This piece holds a belt motor behind the beam of a small gantry. Datum: the motor's axis, where it meets the beam's flat rear face.

The motor's mounting face stands 36 mm behind that face. It has a 60 mm square flange, a 36 mm pilot 2 mm high and plain 4.5 mm holes on a 50 mm square. A 20 mm pulley is already on the shaft when the motor goes in. Its belt runs between motor and beam toward the beam's middle.

The beam's face reaches from 8 mm below the axis to 32 mm above. A sheet flange hangs 30.5 mm above the axis. From 24 mm below the axis downward, a carriage passes up to 29 mm behind the beam's face, and its towing ear, with the end buffer squeezed, comes within 30.5 mm of the axis from the beam's middle. The belt clamp on the carriage rises to 1 mm below the axis, up to 28 mm behind the beam's face, and then comes within 10.5 mm of the axis.

The belt pulls with 220 N, pretension included. Yearly need: 200.

The belt and pulley fill the space in front of the motor, so the bracket can reach the beam only above them. It is a 6 mm plate for the motor and a bar 16 mm high that bridges the remaining 30 mm to the beam. The bar's underside is 14 mm above the axis, 4 mm clear of the pulley.

The plate's front face stands 30 mm behind the beam, and the carriage passes 1 mm ahead of it, the belt clamp 2 mm. A 24 mm hole lets the pulley through with the motor.

Three M5 screws in deep counterbores hold the bar. It runs 20 mm past the motor toward the beam's middle, which spreads the screws over 55 mm. The belt pulls 22 mm below them: 220 N x 22 mm = 4.8 N m, or 88 N at the outer screws. It also pulls 16 mm behind the beam's face, which adds 3.5 N m of prying.

It is milled from aluminium plate on both sides.

CAD program (FreeCAD, mm):

```python
"""X motor bracket.

The brief's datum lies at x = 48, y = 228, z = 8; +x points from the motor to the beam, -y toward the beam's middle, and z up.
"""

import math
import FreeCAD as App
import Part
from FreeCAD import Vector

BACK = Vector(-1, 0, 0)
BOTH = (-1, 1)
PITCH = {3: 0.5, 4: 0.7, 5: 0.8, 6: 1, 8: 1.25}
TAP_DRILL = {3: 2.5, 4: 3.3, 5: 4.2, 6: 5, 8: 6.8}
CLEARANCE = {3: 3.4, 4: 4.5, 5: 5.5, 6: 6.6, 8: 9}
COUNTERBORE = {3: 6.5, 4: 8, 5: 9.5, 8: 15}


def row(count, pitch, middle=0):
    return [middle + (k - (count - 1) / 2) * pitch for k in range(count)]


def square(pitch, u=0, v=0):
    return [(u + a * pitch / 2, v + b * pitch / 2) for a in BOTH for b in BOTH]


BEAM_X = (48, 172)
X_BELT_Z = 8
X_MOTOR_Y = 228
MOTOR_60 = {"side": 60, "pitch": 50, "pilot": 36}
MOTOR_FLANGE = 7
X_PLATE_X = (12, 18)
# Screws: size, length and the points where the heads bear, looking BACK
X_MOTOR_SCREWS = (4, 12, [Vector(X_PLATE_X[0] - MOTOR_FLANGE, y, z) for y, z in square(MOTOR_60["pitch"], X_MOTOR_Y, X_BELT_Z)])
X_BRACKET_SCREWS = (5, 20, [Vector(BEAM_X[0] - 11, y, 30) for y in (186, *row(2, 26, X_MOTOR_Y))])


def corner_arc(before, at, after, r):
    a, b = (before - at).normalize(), (after - at).normalize()
    half = a.getAngle(b) / 2
    middle = (a + b).normalize()
    return at + a * (r / math.tan(half)), at + middle * (r / math.sin(half) - r), at + b * (r / math.tan(half))


def outline(*corners, r=0):
    """A face through corners (y, z), or (y, z, radius) where one is rounded otherwise than by r."""
    points = [Vector(0, c[0], c[1]) for c in corners]
    arcs = []
    for k, (p, c) in enumerate(zip(points, corners)):
        radius = c[2] if len(c) > 2 else r
        arcs.append(corner_arc(points[k - 1], p, points[(k + 1) % len(points)], radius) if radius else (p,))
    edges = []
    for arc, following in zip(arcs, arcs[1:] + arcs[:1]):
        if len(arc) > 1:
            edges.append(Part.Arc(*arc).toShape())
        if (arc[-1] - following[0]).Length > 1e-6:
            edges.append(Part.LineSegment(arc[-1], following[0]).toShape())
    return Part.Face(Part.Wire(edges))


def oblong(u, v, r=0):
    return outline((u[0], v[0]), (u[1], v[0]), (u[1], v[1]), (u[0], v[1]), r=r)


def about(middle, size):
    return middle - size / 2, middle + size / 2


def prism(face, span):
    """Extrudes a face drawn in y, z along x."""
    low, high = span
    return face.translated(Vector(low, 0, 0)).extrude(Vector(high - low, 0, 0))


def holes(places, d, depth, start=0):
    """Holes into the part, from `start` to `depth` below each place."""
    return [Part.makeCylinder(d / 2, depth - start, p - BACK * start, -BACK) for p in places]


def threads(places, m, depth, start=0, through=False):
    """Tapped holes; a blind one is drilled three pitches deeper than its thread."""
    tools = holes(places, m, depth, start)
    if not through:
        tools += holes(places, TAP_DRILL[m], depth + 3 * PITCH[m], start)
    return tools


def tapped(group, start, through=0):
    """The threads for a set of screws, from `start` under their heads; `through`: where they come out."""
    m, length, places = group
    return threads(places, m, through or length + math.ceil(1.5 * PITCH[m]), start, bool(through))


def cleared(group, grip, sunk=0):
    """Clearance holes through `grip` under the heads, with counterbores if the heads are sunk."""
    m, length, places = group
    tools = holes(places, CLEARANCE[m], grip)
    if sunk:
        tools += holes(places, COUNTERBORE[m], 0, -sunk)
    return tools


def some(group, *which):
    m, length, places = group
    return m, length, [places[k] for k in which]


y0, y1 = about(X_MOTOR_Y, MOTOR_60["side"])
low, bridge, top = X_BELT_Z - MOTOR_60["side"] / 2, X_BELT_Z + 14, X_BELT_Z + MOTOR_60["side"] / 2
plate = prism(outline((y0, low), (y1, low), (y1, top), (178, top), (178, bridge), (y0, bridge, 8.2), r=2), X_PLATE_X)
arm = prism(oblong((178, y1), (bridge, top), 2), (X_PLATE_X[1], BEAM_X[0]))
bracket = plate.fuse(arm).removeSplitter()

motor_axis = Vector(X_PLATE_X[0], X_MOTOR_Y, X_BELT_Z)
tools = holes([motor_axis], MOTOR_60["pilot"] + 0.1, 2.5)
tools += holes([motor_axis], 24, 6)
tools += tapped(some(X_MOTOR_SCREWS, 0, 2), MOTOR_FLANGE, MOTOR_FLANGE + 6)
tools += tapped(some(X_MOTOR_SCREWS, 1, 3), MOTOR_FLANGE)
tools += cleared(X_BRACKET_SCREWS, 11, sunk=25)
for tool in tools:
    bracket = bracket.cut(tool)

result = bracket.removeSplitter()
Part.show(result)
```
